- Cover for one face of a robot's forearm, over the belt drive to the wrist. The same piece closes the opposite face, which has no belt.
- Datum: wrist axis, and the outer face of the forearm's 56 wide plate.
- Pulleys: on the wrist axis, 43.4 across, and 145 above it, 47 across its flanges. Both stand 1 to 11.6 out from the plate.
- Belt: 47.2 over its two spans, reaching 10.8 out. The upper pulley shifts 0.7 up or down when the belt is set.
- M2.5 threads in the plate: ±25 at 182 up, and one between the belt's spans at 99 up.
- The elbow turns past at 188 up.
- A separate panel, 36 wide and 1.8 thick, is glued in flush, from 14 below the axis to 52 above. Its lower corners have R17, its upper ones R2.
- 200 a year.

The cover should stand out as little as the belt allows, because a thick forearm catches on things. I print it in PA12, which lets the wall follow the drive closely with no tool to pay for, and paint it.

It stands 14 mm off the plate, 14.5 higher up. The wall is 2.7 over the belt's spans, and thins to 1.8 over the pulleys and between them, still 0.6 clear; from 118 up it is 0.5 thicker. The room is 49.5 wide round a 47.2 belt and runs 2 mm past the upper pulley's place, so setting the belt never makes it rub.

Two screws hold the top. A long cover held only there would drum, so a 9 mm post goes down between the belt's spans to a third screw.

The lower end is round about the wrist, and its outer edge has R4. That leaves 1.8 of wall at the corner of the belt's room, as over the pulleys. R6 would leave only 1.0 there, on the edge that takes the knocks. The upper part is a plain rectangle 59 wide that ends 1 mm below the elbow. An opening with 0.1 of play takes the glued panel.

The part in CadQuery (millimetres):

```python
"""Forearm cover. z runs up from the wrist axis; the plate's outer face lies at y = -34, and the cover stands out from it toward -y."""

import math
import cadquery as cq

FOREARM = 300
GAP = 1  # between a link and the next
CLEARANCE = {2: 2.4, 2.5: 2.9, 3: 3.4, 4: 4.5, 5: 5.5, 6: 6.6, 8: 9}
COUNTERBORE = {2: 4.2, 2.5: 4.9, 3: 6, 4: 7.6, 5: 9.2, 6: 10.8}
WRIST_SERVO_D = 52
ELBOW_BLOCK = (-112, -88)
FOREARM_TOP = FOREARM + ELBOW_BLOCK[0] - GAP
FOREARM_OUTER = 34  # half depth over its two plates
WRIST_MOTOR_Z = 145
WRIST_R = 27
PULLEY_D = 43.42
PULLEY_FLANGE = 47
ECCENTRIC_D = 16
ECCENTRIC_Z = WRIST_MOTOR_Z - (WRIST_SERVO_D + ECCENTRIC_D) / 2
FOREARM_COVER = (29, FOREARM_OUTER + 14, 118)  # half width, y of its face, z of its step
FOREARM_POST_Z = ECCENTRIC_Z - 12  # 12 under the middle of the eccentric washer that sets the belt
BOLT = 2.5
COVER_GRIP = 3
POST_GRIP = 2.5

half, face, step = FOREARM_COVER
depth = face - FOREARM_OUTER


def plane(y):
    """A workplane in (x, z) that faces -y."""
    return cq.Workplane("XZ", origin=(0, y, 0))


def slot(z0, z1, width, height):
    """An upright slot between two centres, from the plate toward the skin."""
    return (
        plane(-FOREARM_OUTER)
        .center(0, (z0 + z1) / 2)
        .slot2D(z1 - z0 + width, width, 90)
        .extrude(height)
    )


# The lower body, tangent to the wrist's circle and to one above the step
top = step + 10
tilt = math.asin((WRIST_R - half) / top)
c, s = math.cos(tilt), math.sin(tilt)
cover = (
    plane(-FOREARM_OUTER)
    .moveTo(WRIST_R * c, WRIST_R * s)
    .lineTo(half * c, top + half * s)
    .threePointArc((0, top + half), (-half * c, top + half * s))
    .lineTo(-WRIST_R * c, WRIST_R * s)
    .threePointArc((0, -WRIST_R), (WRIST_R * c, WRIST_R * s))
    .close()
    .extrude(depth)
    .faces("<Y")
    .edges()
    .fillet(4)  # leaves 1.8 of wall at the corner of the belt's room
)

# The upper body
cover = cover.union(
    plane(-FOREARM_OUTER)
    .center(0, (step + FOREARM_TOP) / 2)
    .rect(2 * half + 1, FOREARM_TOP - step)
    .extrude(depth + 0.5)
    .edges("|Y")
    .fillet(3)
)

# Room for the belt and its pulleys
cover = (
    cover.cut(slot(0, WRIST_MOTOR_Z + 2, PULLEY_FLANGE + 2.5, depth - 2.7))
    .cut(slot(0, WRIST_MOTOR_Z, PULLEY_D + 1.5, depth - 1.8))
    .cut(slot(WRIST_MOTOR_Z - 2, WRIST_MOTOR_Z + 2, PULLEY_FLANGE + 1.5, depth - 1.8))
)

# The post, between the belt's two spans
cover = cover.union(
    plane(-FOREARM_OUTER).center(0, FOREARM_POST_Z).circle(9 / 2).extrude(depth - 1)
)
cover = (
    cover.copyWorkplane(plane(-face))
    .pushPoints([(0, FOREARM_POST_Z)])
    .cboreHole(CLEARANCE[BOLT], COUNTERBORE[BOLT], depth - POST_GRIP)
)

# The opening for the insert, 0.1 larger all round
cover = cover.cut(
    plane(-FOREARM_OUTER)
    .center(0, (52 - 14) / 2)
    .rect(36 + 0.2, 66 + 0.2)
    .extrude(depth)
    .edges("|Y")
    .edges("<Z")
    .fillet(17 + 0.1)
    .edges("|Y")
    .edges(">Z")
    .fillet(2 + 0.1)
)

# The cover's bolts
cover = (
    cover.copyWorkplane(plane(-face - 0.5))
    .pushPoints([(x, FOREARM_TOP - 5) for x in (-25, 25)])
    .cboreHole(CLEARANCE[BOLT], COUNTERBORE[BOLT], depth + 0.5 - COVER_GRIP)
)

result = cover
```
